Grip on the ball is what this part is for. Two equal wheels, one above and one below, throw a 40 mm celluloid-type ball weighing 2.7 g at up to 15 m/s, and each wheel needs a soft rim.

The wheels' axes are fixed at 101 mm apart, with the ball passing midway. The nylon hub is 15 mm wide and 50 mm across at one face, 49.7 at the other. The wheel runs in a slot 17 mm wide, under a guard of 39 mm inner radius. The motor reaches 6,000 rpm.

The rim must grip a dusty ball without marking it, and must not creep or fly off. There is no adjustment for wear. Up to 90 balls pass each minute, for 500 hours. We make 2,000 machines a year, so 4,000 pieces.

With the axes fixed, the outer diameter sets the gap. At 64 mm the wheels stand 37 mm apart, so a 40 mm ball presses 1.5 mm into each.

On the 50 mm hub that leaves 7 mm of rubber, squeezed by about a fifth. A 3 mm layer on a larger hub would be squeezed by half, and would hit the ball much harder. The tyre is as wide as the hub, 15 mm, which leaves 1 mm on each side in the slot. Its outer edges are rounded by 1.5 mm.

At 6,000 rpm the rim runs at 20 m/s, which is fast enough for a 15 m/s ball. Spinning stresses the rubber by about 1,150 x 20² = 0.46 MPa, a small part of its strength.

Soft silicone, 40 Shore A, grips without marking the ball. It is moulded and cured straight onto the primed hub, because a stretched-on ring could creep.

The model, in FreeCAD:

```python
"""Tyre."""

import FreeCAD as App
import Part
from FreeCAD import Vector

WHEEL_D = 64
WHEEL_W = 15
TYRE_T = 7

r, half = WHEEL_D / 2, WHEEL_W / 2
base = Vector(0, 0, -half)

tyre = Part.makeCylinder(r, WHEEL_W, base)
rims = [e for e in tyre.Edges if isinstance(e.Curve, Part.Circle)]
tyre = tyre.makeFillet(1.5, rims)
tyre = tyre.cut(Part.makeCone(r - TYRE_T, r - TYRE_T - 0.15, WHEEL_W, base))

result = tyre
Part.show(result)
```
